- Right-hand upright of a bench gantry. It joins the base's side to the beam's end, both on its inner face, and carries cables.
- Datum: y back from the beam's front face, h up from the bench.
- Base: M6 threads at y 27 and 75, h 36 and 78; 5 mm dowels at y 14, h 34 and 104; 25 mm cable hole at y 51, h 57.
- Beam, 90 deep, top at h 517: M6 threads at y 27 and 75, h 427 and 507; dowels at y 27.5, h 437 and 494; cable hole at y 57, h 488.
- A cover block sits on the front face: two M4, 13 from the inner face, h 461 and 473.
- A 1.9 thick cap closes the top, M3 screws at y 4 and 86.
- Stay above h 17.
- Load: an 11.6 kg head braking sideways at 2.5 m/s², at h 467.
- Needed: 300 a year.

A hollow upright gives the cables a duct, so I extrude it in 6063, saw it to 498.1 and drill it. With the cap on, it ends level with the beam.

The section is 30 x 90. Side walls are 4 thick. Front and back walls are 8, because they take the M4 and M3 threads.

Braking gives 11.6 x 2.5 = 29 N. Acting 389 above the upper foot screws, on a section of 137,000 mm⁴, it would move the column 0.06 mm at h 467, and its top 0.07 mm, if this column took it alone.

Screws clamped across the hollow would pinch it. The outer wall therefore has 11 mm holes that pass the heads and sleeves, and only the inner wall, drilled 6.6, is clamped. In each dowel pair one hole is reamed to 5.02. The other is 5.3, so jig-drilling errors don't stop the column going on.

CAD program (build123d, mm):

```python
"""Right column. Drawn about its own centre line in x, the inner face toward -x; y is the brief's y plus 462, and z is h. Its screws bear on the inner wall, through sleeves."""

from build123d import *

UP = (0, 0, 1)
LEFT = (-1, 0, 0)
RIGHT = (1, 0, 0)
FRONT = (0, -1, 0)
SIDES = (-1, 1)
PITCH = {3: 0.5, 4: 0.7, 5: 0.8, 6: 1, 8: 1.25}
CLEAR = {3: 3.4, 4: 4.5, 5: 5.5, 6: 6.6, 8: 9}
COUNTERBORE = {4: (8, 4.4), 5: (9.5, 5.4), 6: (11, 6.4)}
PRESS = 0.02  # holes for pins are reamed so much under size, their mates so much over
DOWEL_D = 5
DOWEL_PROUD = 4
DOWEL_SLIP = DOWEL_D + PRESS
DOWEL_FREE = 5.3  # the second hole of a pair that a drill jig places
FOOT_H = 17
BASE_HALF = 234
CHANNEL_W = 100
LIP_H = 22
FLOOR_T = 10
BRIDGE_Y, BRIDGE_DEPTH, COLUMN_W, BEAM_Z, CAP_T = 462, 90, 30, 467, 1.9
BEAM_TOP = BEAM_Z + CHANNEL_W / 2
COLUMN_TOP, COLUMN_X = BEAM_TOP - CAP_T, BASE_HALF + COLUMN_W / 2
BOX_WALL, COLUMN_END_WALL = 4, 8
X_FLOOR = BRIDGE_Y + LIP_H
BEAM_PORT, BEAM_WEB_HOLE = (40, -53), (40, -FLOOR_T / 2)
BEAM_END_HOLES = [(k * u, w) for k in SIDES for u, w in (BEAM_WEB_HOLE, BEAM_PORT)]
COLUMN_FOOT_SCREWS = [(y, z) for y in (489, 537) for z in (36, 78)]
COLUMN_HEAD_SCREWS = [(X_FLOOR - w, BEAM_Z - u) for u, w in BEAM_END_HOLES]
COLUMN_FOOT_DOWELS, BEAM_DOWELS = [(476, z) for z in (34, 104)], [(u, -5.5) for u in (-27, 30)]
COLUMN_HEAD_DOWELS = [(X_FLOOR - w, BEAM_Z - u) for u, w in BEAM_DOWELS]
CAP_SCREW_YS = (BRIDGE_Y + COLUMN_END_WALL / 2, BRIDGE_Y + BRIDGE_DEPTH - COLUMN_END_WALL / 2)
CABLE_HOLE = 25
CABLE_Y = 519
CABLE_HIGH = 488
CABLE_LOW_Y = 513
CABLE_LOW = 57
X_BLOCK_SCREW = (6, 247)
HIGH = (Align.CENTER, Align.CENTER, Align.MAX)


def facing(normal, points):
    """A place at each point, its z out of the face."""
    return [Location(Plane(p, z_dir=normal)) for p in points]


def on(z, spots, normal=UP):
    return facing(normal, [(x, y, z) for x, y in spots])


def drill(places, d, depth):
    with Locations(*places):
        Cylinder(d / 2, depth, align=HIGH, mode=Mode.SUBTRACT)


def tap(places, d, depth, blind=True):
    """A blind thread is drilled three pitches deeper."""
    drill(places, d, depth)
    if blind:
        drill(places, d - PITCH[d], depth + 3 * PITCH[d])


def dowel_hole(places, depth=DOWEL_PROUD + 1):
    drill(places, DOWEL_SLIP, depth)


def dowel_pair(places, depth):
    """The first dowel locates the piece. The second has play and only clocks it."""
    dowel_hole(places[:1], depth)
    drill(places[1:], DOWEL_FREE, depth)


def column_section():
    with BuildSketch() as section:
        RectangleRounded(COLUMN_W, BRIDGE_DEPTH, 1.5)
        RectangleRounded(COLUMN_W - 2 * BOX_WALL, BRIDGE_DEPTH - 2 * COLUMN_END_WALL, 2, mode=Mode.SUBTRACT)
        with GridLocations(COLUMN_W, BRIDGE_DEPTH - 16, 2, 2):
            Circle(1.2, mode=Mode.SUBTRACT)  # flutes
    return section.sketch


half = COLUMN_W / 2
with BuildPart() as column:
    extrude(Pos(0, BRIDGE_Y + BRIDGE_DEPTH / 2, FOOT_H) * column_section(), amount=COLUMN_TOP - FOOT_H)
    screws = COLUMN_FOOT_SCREWS + COLUMN_HEAD_SCREWS
    drill(facing(RIGHT, [(half, y, z) for y, z in screws]), COUNTERBORE[6][0], BOX_WALL)
    drill(facing(LEFT, [(-half, y, z) for y, z in screws]), CLEAR[6], BOX_WALL)
    for spots in (COLUMN_FOOT_DOWELS, COLUMN_HEAD_DOWELS):
        dowel_pair(facing(LEFT, [(-half, y, z) for y, z in spots]), BOX_WALL)
    drill(facing(LEFT, [(-half, CABLE_LOW_Y, CABLE_LOW), (-half, CABLE_Y, CABLE_HIGH)]), CABLE_HOLE, BOX_WALL)
    tap(facing(FRONT, [(X_BLOCK_SCREW[1] - COLUMN_X, BRIDGE_Y, BEAM_Z + k * X_BLOCK_SCREW[0]) for k in SIDES]), 4, COLUMN_END_WALL, blind=False)
    tap(on(COLUMN_TOP, [(0, y) for y in CAP_SCREW_YS]), 3, 8)

result = column.part
```
